Behind a window in a sprayer's hood, this piece holds the battery isolator and the radio receiver upright on a 40 mm steel deck tube. With the tube's top as datum, the isolator's axis is 80 mm up; it is a 22 mm unit to IEC 60947-5-1 with a 48 mm knob in front and a contact block 44 mm wide and 36 high behind, and the receiver, 44 mm wide, 26 high and 14 deep, is stuck on the back with its middle 125 mm up. A hand may push the knob with 100 N, engine vibration and damp are constant, and 300 are made a year.

Both devices fit on one flat plate, so there is nothing to bend. It is 76 mm wide, which leaves 14 mm beside the knob, and 145 mm high, which ends 7 mm above the receiver. The contact block and the receiver are 14 mm apart.

A 100 N push at 80 mm puts 8 N m on the foot. In 3 mm S235 that is 70 MPa, and the plate gives about 0.5 mm at the knob, so the switch feels firm. The hole is 22.4 mm for the standard isolator.

The laser cuts outline and hole together. The top corners have a 10 mm radius, because hands reach in here. The foot is straight for a weld to the tube, and the plate is powder coated with the chassis.

CAD program (CadQuery, mm):

```python
"""Switch panel, drawn flat: x runs along the tube and y up, with the tube's top at y = 430."""

import cadquery as cq

DECK_Z = 430
PANEL_T = 3
PANEL_X = (-120, -44)
PANEL_H = 145
ISOLATOR_Z = 510

panel = (
    cq.Workplane("XY", origin=(sum(PANEL_X) / 2, DECK_Z, 0))
    .box(PANEL_X[1] - PANEL_X[0], PANEL_H, PANEL_T, centered=(True, False, False))
    .edges("|Z and >Y")
    .fillet(10)
)

panel = panel.cut(
    cq.Workplane("XY")
    .center(sum(PANEL_X) / 2, ISOLATOR_Z)
    .circle(22.4 / 2)  # IEC 60947-5-1, 22 mm
    .extrude(PANEL_T)
)

result = panel
```
